- Top surface of a lit serving tray: 10 kg (98 N) of plates, robot braking at 1.5 m/s² along y.
- Datum: tray centre, z 0 at its underside, y rearward, mm.
- A flat metal plate lies under it from z 0 to 3 and carries the load. It is held by 2.9 mm screws from below at (±160, ±135).
- M5 screws from above, at (±58, ±176), pass through both into brackets.
- Uprights' covers stand at y ±203. The robot's base is 490 wide.
- A loose anti-slip mat, 1.5 thick, lies on top.
- In each side edge: a lamp lens, 194 long at its foot, z 0 to 11, centred on y 16, with a 160 long light strip behind it at x ±203.
- Spring contacts come up at (0, 177) to z 7, on an arm from the rear, and touch a pad plate, 12 × 14 and 3 thick, that is stuck under this part's skin.
- Hot plates, spills, wiping.
- 6,000 a year.

The metal plate carries the weight, so this piece only has to bring it there and keep plates and spills on top. It is an ABS moulding with a 2.5 mm skin, 430 × 400 mm and 14 mm thick, which leaves 3 mm to each upright's cover.

A grid of ribs stands on the plate and supports the skin at least every 100 mm. The ribs are 1.5 mm thick where they join the skin, about 60 % of it, so they leave little sink on top.

Braking pushes plates along y, so the front and rear edges rise 16 mm and the sides, for 140 mm in their middle, only 7, where guests lift plates out. The mat lies in a recess of its own depth. Lips that run out before the four corners leave the edge there level with the mat, and a spill runs off. So the front and rear lips keep their full 16 mm across the whole width and round the corners, and only then fall to the sides' 7, with no lower place between. The tray holds about 1 litre while the robot stands level. Braking at 1.5 m/s² tilts the liquid by 15 mm in 100, so about 0.3 litres stay behind the front lip; the rest of a bigger spill goes over, and the first surge can still throw out some of a smaller one. The M5 heads sit in wells with 2 mm of plastic under them, below the mat. Notches in the sides take the lenses, and one at the rear lets the tray drop over the contacts. The edges lean 3 degrees for the mould.

The part in FreeCAD (millimetres):

```python
"""Tray."""

import math
import FreeCAD as App
import Part
from FreeCAD import Vector

SIDES = (1, -1)
FRONT, REAR = -1, 1
SMALL_R = 0.8
M5_CLEAR = 5.5
PILOT_29 = 2.3
TRAY_W, TRAY_L, TRAY_T, TRAY_WALL, TRAY_DRAFT = 430, 400, 14, 2.5, 3
TRAY_R = {FRONT: 104, REAR: 80}
LIGHT_Y, LIGHT_HALF, LIGHT_H = 16, (97, 55), 11
LIP_DIP, SIDE_LIP, END_LIP, LIP_W = (95, 75), 7, 16, 10  # half length of the sides' dip at top and floor; heights; width
MAT_INSET, MAT_T = 15, 1.5
CARRIER_T, TRAY_SEAT = 3, 2
TRAY_SCREWS = [(s * 58, k * 176) for s in SIDES for k in SIDES]
RIB_X, RIB_Y = (-160, -105, -50, 50, 105, 160), (-135, -67, 0, 67, 135)
CARRIER_SCREWS = [(s * RIB_X[-1], k * RIB_Y[-1]) for s in SIDES for k in SIDES]


def tan(degrees):
    return math.tan(math.radians(degrees))


def laid(p, axis, at):
    """A point set across an axis: (y, z) across X, (x, z) across Y, (x, y) across Z."""
    return {"X": Vector(at, p.x, p.y), "Y": Vector(p.x, at, p.y), "Z": Vector(p.x, p.y, at)}[axis]


def contour(points, axis, at, inset=0):
    """A closed outline through (u, v) or (u, v, corner radius), moved inward by inset."""
    spots = [Vector(p[0], p[1], 0) for p in points]
    hand = math.copysign(1, sum(a.cross(b).z for a, b in zip(spots, spots[1:] + spots[:1])))
    corners = []
    for k, p in enumerate(spots):
        a, b = (p - spots[k - 1]).normalize(), (spots[(k + 1) % len(spots)] - p).normalize()
        turn = math.atan2(a.cross(b).z, a.dot(b))
        tip = p + Vector(-a.y - b.y, a.x + b.x, 0) * (hand * inset / (1 + a.dot(b)))
        r = max(points[k][2] - inset * math.copysign(1, turn * hand), 0.3) if len(points[k]) > 2 else 0
        leg = r * math.tan(abs(turn) / 2)
        mid = tip + (b - a).normalize() * (r / math.cos(turn / 2) - r) if r else None
        corners.append((tip - a * leg, mid, tip + b * leg))
    edges = []
    for (start, mid, end), after in zip(corners, corners[1:] + corners[:1]):
        if mid is not None:
            edges.append(Part.Arc(laid(start, axis, at), laid(mid, axis, at), laid(end, axis, at)).toShape())
        edges.append(Part.LineSegment(laid(end, axis, at), laid(after[0], axis, at)).toShape())
    return Part.Wire(edges)


def mirrored(half):
    """The whole of an outline that is given for u > 0."""
    return [*half, *[(-p[0], *p[1:]) for p in reversed(half)]]


def oblong(w, h, u=0, v=0):
    return [(u + a * w / 2, v + b * h / 2) for a, b in ((1, -1), (1, 1), (-1, 1), (-1, -1))]


def drafted(points, axis, *levels):
    """A solid through one outline at several (place along the axis, inset)."""
    return Part.makeLoft([contour(points, axis, at, inset) for at, inset in levels], True, True)


def prism(points, axis, start, end, inset=0):
    way = {"X": Vector(1, 0, 0), "Y": Vector(0, 1, 0), "Z": Vector(0, 0, 1)}[axis]
    return Part.Face(contour(points, axis, start, inset)).extrude(way * (end - start))


def peg(at, d, length, draft=0):
    """An upright cylinder from a point; with draft it narrows as it goes."""
    if draft:
        return Part.makeCone(d / 2, d / 2 - length * tan(draft), length, Vector(*at))
    return Part.makeCylinder(d / 2, length, Vector(*at))


def wells(spots, top, floor, d, grow=0):
    """Screw wells that reach down from a cover, with the diameter d at their floor."""
    return [peg((x, y, floor), d + 2 * grow, top - floor, -1.5) for x, y in spots]


TRAY_OUTLINE = mirrored([(TRAY_W / 2, end * TRAY_L / 2, TRAY_R[end]) for end in (FRONT, REAR)])
MAT_Z = TRAY_T - MAT_T
RIB_TOP = MAT_Z - TRAY_WALL


def hump(half_foot, half_top, low, high, middle=0, r=60):
    """A low rise with long blended ramps, seen from its side."""
    return [(middle - half_foot, low - 8), (middle + half_foot, low - 8), (middle + half_foot, low), (middle + half_top, high, r), (middle - half_top, high, r), (middle - half_foot, low)]


def tray_cone(inset, low, high):
    return drafted(TRAY_OUTLINE, "Z", (low, inset + low * tan(TRAY_DRAFT)), (high, inset + high * tan(TRAY_DRAFT)))


def under_lip(wall=0):
    """All that lies under the lip's upper edge, which dips at the sides, between the round corners."""
    (top, floor), high, low = LIP_DIP, TRAY_T + END_LIP, TRAY_T + SIDE_LIP
    dip = [(LIGHT_Y + top, high, 25), (LIGHT_Y + floor, low, 25), (LIGHT_Y - floor, low, 25), (LIGHT_Y - top, high, 25)]
    return prism([(-250, -10), (250, -10), (250, high), *dip, (-250, high)], "X", -250, 250, wall)


def tray_body(wall=0):
    """The tray's skin, solid, with a raised lip all round; or the room in it."""
    inside = drafted(TRAY_OUTLINE, "Z", (TRAY_T - 5, LIP_W + 2 - wall), (41, LIP_W + 0.8 - wall))
    inside = inside.common(Part.makeBox(1200, 1200, 50 - TRAY_T + wall, Vector(-600, -600, TRAY_T - wall))).Solids[0]
    if not wall:
        # the edge round the floor
        inside = inside.makeFillet(SMALL_R, [e for e in inside.Edges if e.CenterOfMass.z < TRAY_T + 1])
    skin = tray_cone(wall, -1 if wall else 0, 40).cut(inside).common(under_lip(wall)).Solids[0]
    if wall:
        # both edges along the lip's top, without the short seams across it
        rims = [e for e in skin.Edges if e.BoundBox.ZMin > TRAY_T and (e.BoundBox.YLength > 1 or e.BoundBox.XLength > LIP_W)]
        skin = skin.makeFillet(SMALL_R, rims)
    mat = prism(TRAY_OUTLINE, "Z", MAT_Z - wall, TRAY_T + 1, MAT_INSET - 0.5 - wall / 3)
    return skin.cut([mat, *wells(TRAY_SCREWS, TRAY_T, CARRIER_T + TRAY_SEAT * (1 - wall / TRAY_WALL), 10.5, 0.8 * wall)])


LENS_OUTLINE = hump(*LIGHT_HALF, 3, LIGHT_H, LIGHT_Y, 120)


def tray_notches():
    """For the two lenses and the arm of the spring contacts."""
    lenses = [prism(LENS_OUTLINE, "X", s * (TRAY_W / 2 - 4.5), s * (TRAY_W / 2 + 1)) for s in SIDES]
    return [*lenses, prism(mirrored([(7, -1), (6, RIB_TOP - 0.5, 2)]), "Y", TRAY_L / 2 - 5, TRAY_L / 2 + 1)]


tray = tray_body().cut(tray_body(TRAY_WALL)).removeSplitter()

ribs = [oblong(1.3, 2 * RIB_Y[-1], x, 0) for x in RIB_X] + [oblong(2 * RIB_X[-1], 1.3, 0, y) for y in RIB_Y]
tray = tray.fuse([drafted(rib, "Z", (CARRIER_T, 0), (RIB_TOP + 0.5, -0.12)) for rib in ribs]).removeSplitter()

stops = [oblong(5.4, 1.2, s * (TRAY_W / 2 - 7.5), LIGHT_Y + k * 88) for s in SIDES for k in SIDES]  # behind the lenses, on the lip's inner wall
tray = tray.fuse([drafted(stop, "Z", (CARRIER_T + 1, 0), (TRAY_T + 11.5, -0.25)) for stop in stops]).removeSplitter()  # they end in the lip's top, which leaves no undercut

tray = tray.fuse([peg((x, y, CARRIER_T), 6.4, RIB_TOP - CARRIER_T + 0.5, -1) for x, y in CARRIER_SCREWS]).removeSplitter()
tray = tray.cut([peg((x, y, 0), PILOT_29, RIB_TOP + 0.7) for x, y in CARRIER_SCREWS])
tray = tray.cut([peg((x, y, 0), M5_CLEAR, TRAY_T) for x, y in TRAY_SCREWS])
tray = tray.cut(tray_notches()).removeSplitter()

result = tray
Part.show(result)
```
